The hand-control arm of a pallet truck tips forwards on a cross pin. Two plates form its hinge. Sizes in mm from the pin's axis, arm upright, X to the rear, Z up.

- Pivot: pin of 20 in a plain bush, 23 outside and 8 long.
- Arm: box section, 50 deep and 70 wide, wall 2.5, inner corners rounded by 2.5. It starts 46 above the pivot and is welded to the plates.
- The fork that holds the pivot is 66 wide inside.
- A fixed pin of 10 crosses both plates, 24 from the pivot, at 213° from X towards Z. The arm tips by 85° and must stop at both ends.
- Worst load: 400 N on the arm, 420 above the pivot, against a stop.
- Free room around the pivot: radius 44.
- 600 a year.

The fixed pin has to cross the plate anyway, so I let it be the stop. A curved slot of 24 mm radius passes it over the 85° of travel, and the slot's two ends halt the arm. No extra stops are needed.

The plate is 8 mm S235, laser-cut, as thick as the bush is long. Its round part has a radius of 38 mm. That leaves about 7 mm between bush and slot and 9 mm outside the slot. The push gives 400 x 420 = 168 N m, or 7 kN at the stop. Each plate takes 3.5 kN, which is 44 MPa under the pin.

A tongue, 40 mm wide, reaches 86 mm up and laps the arm's inside by 40 mm. That is just the flat of the arm's wall between its rounded corners, so the plate lies flush for welding. The bush seats are reamed in line afterwards.

The model, in CadQuery:

```python
"""Knuckle."""

import math
import cadquery as cq

PIN_D = 20
BUSH_WALL = 1.5
BUSH_D = PIN_D + 2 * BUSH_WALL  # ISO 3547
KNUCKLE_R = 38
LUG_T = 8
ARM_DEEP = 50
ARM_WALL = 2.5
ARM_FROM = 46
TILLER_DOWN = 85
STRUT_R = 24
STRUT_ANGLE = 213
STRUT_PIN = 10


def polar(r, angle, along=0):
    """The point (x, z) at radius r and angle, moved along the tangent."""
    a = math.radians(angle)
    return (r * math.cos(a) - along * math.sin(a), r * math.sin(a) + along * math.cos(a))


spare = math.degrees(0.2 / STRUT_R)  # the slot's ends are the tiller's stops
start = STRUT_ANGLE - TILLER_DOWN + spare
end = STRUT_ANGLE - spare
middle = (start + end) / 2
slot_r = (STRUT_PIN + 0.4) / 2

slot = (
    cq.Workplane("XZ")
    .moveTo(*polar(STRUT_R + slot_r, start))
    .threePointArc(polar(STRUT_R + slot_r, middle), polar(STRUT_R + slot_r, end))
    .threePointArc(polar(STRUT_R, end, slot_r), polar(STRUT_R - slot_r, end))
    .threePointArc(polar(STRUT_R - slot_r, middle), polar(STRUT_R - slot_r, start))
    .threePointArc(polar(STRUT_R, start, -slot_r), polar(STRUT_R + slot_r, start))
    .close()
    .extrude(LUG_T, both=True)
)

arm = cq.Workplane("XY").box(
    ARM_DEEP - 4 * ARM_WALL, LUG_T, ARM_FROM + 40, centered=(True, True, False)
)

result = (
    cq.Workplane("XZ")
    .circle(KNUCKLE_R)
    .extrude(LUG_T / 2, both=True)
    .union(arm)
    .cut(slot)
    .faces("<Y")
    .workplane(origin=(0, 0, 0))
    .hole(BUSH_D)
)
```
